A small motor on a sliding plate tensions a toothed belt in a robot's forearm. An M3 x 30 bolt pulls the plate; this part is the fixed anchor that the bolt's head pulls against.

Datum is the midpoint between two M4 threads, 20 mm apart across the pull, in a flat aluminium face with 10 mm of metal. The plate's upright tab is 3 mm thick and has an M3 thread 10.5 mm above that face, on the centreline. The tab's near side is 21 mm in front of the datum, and moves up to 2.5 mm either way. A lid closes 22.8 mm above the face.

The pull is 100 N at most. The bolt is turned from behind with a hex key. Dry inside, 5 to 40 °C. 300 robots a year, one in each.

The bolt's line is 10.5 mm above the face, so the anchor must stand up without tipping. A solid block does that more simply than a bent tab: 12 mm along the pull, 32 mm wide and 15 mm high, milled from 6061 flat bar and tumbled.

The bolt passes a plain 3.4 mm hole. From the block's rear face to the far side of the tab is 6 + 21 + 3 = 30 mm, so the M3 x 30 just fills the tab's thread at mid-travel. At the slack end it catches only 0.5 mm, so the plate is first pushed back by hand.

Two M4 screws stand either side of the bolt, with heads sunk 4.5 mm so that they stay below the top. Tipping is 100 × 10.5 = 1,050 Nmm; over the 6 mm to the block's edge the two screws share 175 N, which is little for M4.

The part in CadQuery (millimetres):

```python
"""Tension block. Its bolt draws the motor's plate toward the block and so tightens the belt"""

import cadquery as cq

CLEARANCE = {3: 3.4, 4: 4.5, 5: 5.5, 6: 6.6, 8: 9, 10: 11, 12: 13.5, 14: 15.5}
COUNTERBORE = {3: 6, 4: 7.5, 6: 11, 10: 18}
TENSION_HIGH = 10.5
BLOCK_SIZE = (12, 32, 15)
BLOCK_SPAN = 20

tensioner = (
    cq.Workplane("XY")
    .box(*BLOCK_SIZE, centered=(True, True, False))
    .faces(">Z")
    .workplane(origin=(0, 0, 0))
    .pushPoints([(0, way * BLOCK_SPAN / 2) for way in (1, -1)])
    .cboreHole(CLEARANCE[4], COUNTERBORE[4], 4.5)
    .faces(">X")
    .workplane(origin=(0, 0, TENSION_HIGH))
    .hole(CLEARANCE[3])
)

result = tensioner
```
